- Holds the end of a protective hose sleeve on top of a painting robot's forearm; paint tubes leave the sleeve here.
- The sleeve is 33 mm outside and must slide lengthwise as the elbow bends, without wearing through.
- Datum: the forearm's top face, flat for 95 mm across. It has two M5 threads, 27 mm to either side of the sleeve's line.
- The tubes go on to a regulator whose ports are 31.5 mm above the datum; the sleeve should arrive at about that height.
- A hexagon key must reach the screws from above with the sleeve in place.
- Only the sleeve's weight and drag. Overspray and thinner.
- 200 a year.

Sliding without wear points to acetal, which is slippery and stands thinner. At 200 a year it is milled from a block, with no mould to pay for.

The sleeve passes through a closed 34 mm hole, half a millimetre clear all round. It is threaded in from the end before the tubes are connected, so there is no split or second half to lose. The hole's centre is 34 mm above the forearm, within 3 mm of the regulator's ports, so the tubes run on almost straight.

The body is 42 mm wide and leaves 4 mm beside the hole. Two feet widen it to 70 mm at the base, inside the 95 mm flat. Their screws sit in counterbores 10.5 mm above the face, just outside the body, so a key comes straight down past it. A length of 26 mm is enough to guide a sleeve's end.

Both mouths of the hole are rounded to a radius of 2 mm. Sharp edges there would wear the sleeve, which rubs over them each time the elbow bends. The rounding leaves 2 mm of the wall beside the hole at the end faces.

The part in CadQuery (millimetres):

```python
"""Hose cuff."""

import cadquery as cq

CLEAR = {3: 3.4, 4: 4.5, 5: 5.5, 6: 6.6, 8: 9, 10: 11, 12: 13.5, 16: 17.5, 20: 22}
CLAMP_HOLES = [(0, -27), (0, 27)]
CLAMP_SEAT = 10.5
HOSE_D = 34
CUFF_H = 34

length = 26
height = CUFF_H
shoulder = 16
mouth_r = 2  # the sleeve slides over both mouths of its hole

half = [(35, 0), (35, shoulder), (21, shoulder), (21, height + 24)]
part = (
    cq.Workplane("YZ")
    .polyline(half + [(-y, z) for y, z in half[::-1]])
    .close()
    .extrude(length / 2, both=True)
)
part = part.edges(
    cq.selectors.BoxSelector((-length, -22, shoulder - 1), (length, 22, shoulder + 1))
).fillet(6.5)
part = part.edges("(|X and (>Y or <Y)) exc <Z").fillet(3)
part = part.edges("|X and >Z").fillet(16)

hose = (
    cq.Workplane("YZ", origin=(-length / 2, 0, height))
    .circle(HOSE_D / 2)
    .extrude(length)
)
part = part.cut(hose)
part = part.edges(cq.selectors.RadiusNthSelector(-1)).fillet(mouth_r)

part = (
    part.copyWorkplane(cq.Workplane("XY", origin=(0, 0, height + 24)))
    .pushPoints(CLAMP_HOLES)
    .cboreHole(CLEAR[5], 9.5, height + 24 - CLAMP_SEAT)
)

result = part
```
